A 60 Hz magnet loses its pull twice in each cycle, and a contactor would chatter. Part of the flux in each outer pole therefore has to lag behind the rest. Design the conductor that makes it lag.

Each outer pole of the laminated core is 24 mm wide and 7 mm thick. A slot across its face, 1.5 mm wide and 2.5 mm deep, splits off an outer tooth of 24 x 3.8 mm. The tooth's outer face has a groove right across it, 0.4 mm deep and 1.2 mm high, whose lower edge is level with the slot's floor.

The armature lands on the pole face at every closing and must not touch this part, which may not work loose either. There is room for 2 mm beyond the tooth's outer face and 2.5 mm beyond each side. The coil beside it has a 130 °C fuse.

A switch has two contactors with two such poles each, so we need 80,000 a year.

The flux through the tooth must drive a current round it, so the part is one closed turn with a low resistance. Pure copper suits this, and it is soft enough to be staked. Piercing and blanking it from 1.2 mm strip gives a closed ring without a joint.

- **Section 1.2 x 1.2 mm:** it enters the 1.5 mm slot with 0.3 mm to spare. The mean turn is 61 mm long, so its resistance is 0.0172 x 0.061 / 1.44 = 0.73 milliohm.
- **Eye 24.3 x 4.0 mm:** it slips over the 24 x 3.8 mm tooth.
- **Depth:** on the slot's floor, the ring's top is 2.5 - 1.2 = 1.3 mm below the pole face, clear of the armature.
- **Staking:** the middle 6 mm of the outer bar is driven 0.5 mm inward, into the groove. This locks the ring without glue or solder beside a hot coil.

The model, in build123d:

```python
"""Shading ring."""

from build123d import *

PLAY, SLIP = 0.3, 0.2
STACK = 24
RING_T = 1.2
RING_TOOTH = 3.8
RING_STAKE = (6, 0.5)
RING_EYE = (STACK + PLAY, RING_TOOTH + SLIP)
O = [(0, 0)]


def pad(spots, size, start, end, draft=0, r=0, on=Plane.XY, mode=Mode.ADD):
    """Sketches a circle (one size) or a rectangle (two sizes) at each spot, and extrudes it from start to end."""
    with BuildSketch(on.offset(start), mode=Mode.PRIVATE) as outline, Locations(*spots):
        if not isinstance(size, tuple):
            Circle(size / 2)
        elif r:
            RectangleRounded(*size, r)
        else:
            Rectangle(*size)
    extrude(outline.sketch, end - start, taper=draft, mode=mode)


def cut(*sizes, **options):
    pad(*sizes, mode=Mode.SUBTRACT, **options)


staked = True

with BuildPart() as ring:
    pad(O, tuple(s + 2 * RING_T for s in RING_EYE), 0, RING_T, r=RING_T)
    cut(O, RING_EYE, 0, RING_T)
    if staked:  # the outer bar is driven into a notch in the pole
        pad([(0, (RING_EYE[1] - RING_STAKE[1]) / 2)], RING_STAKE, 0, RING_T)
        cut([(0, (RING_EYE[1] - RING_STAKE[1]) / 2 + RING_T)], RING_STAKE, 0, RING_T)

result = ring.part
```
